Four posts hold the deck of a tall robot above its chassis, and the whole tower stands on that deck. That makes 1,000 posts a year.

The chassis is a 3 mm steel tray, the deck a 6 mm steel plate. Their facing surfaces are 115 mm apart and must end up parallel, since an error here leans a tower nearly 2 m high. Both plates have 9 mm holes in line, at the corners of a rectangle of 273 x 280 mm. Cables and circuit boards crowd the space between, so keep within 25 mm across.

The worst case is a push that just tips the robot over. Each post then sees about 225 N of pull or push along its length and 20 N across it. Dry and indoors, with an occasional spill.

Length matters more here than strength, so the post is a piece of bright bar faced at both ends to 115 mm. The faced ends set the deck parallel to the chassis.

The 9 mm holes ask for M8 screws. I tap both ends 20 mm deep, which takes a 16 mm screw through either plate with room to spare. Bar of 16 mm leaves 4 mm of steel round the thread and a ring wide enough to seat outside the 9 mm hole.

The load is light for that size. With both ends clamped, 20 N across bends the post by 20 x 57.5 = 1,150 N mm, or about 3 MPa at the tapped end.

Free-cutting steel suits the facing and tapping. The ends are chamfered by 0.5 mm, so no burr lifts the deck, and zinc plating covers spills.

CAD program (FreeCAD, mm):

```python
"""Deck post."""

import FreeCAD as App
import Part
from FreeCAD import Vector

CHASSIS_Z = 120
CHASSIS_T = 3
CHASSIS_TOP = CHASSIS_Z + CHASSIS_T
POST_D = 16
DECK_Z = 238

POST_THREAD = 20
POST_L = DECK_Z - CHASSIS_TOP

post = Part.makeCylinder(POST_D / 2, POST_L)
post = post.makeChamfer(0.5, [e for e in post.Edges if isinstance(e.Curve, Part.Circle)])
post = post.cut(Part.makeCylinder(8 / 2, POST_THREAD, Vector(0, 0, POST_L - POST_THREAD)))
post = post.cut(Part.makeCylinder(8 / 2, POST_THREAD))

result = post
Part.show(result)
```
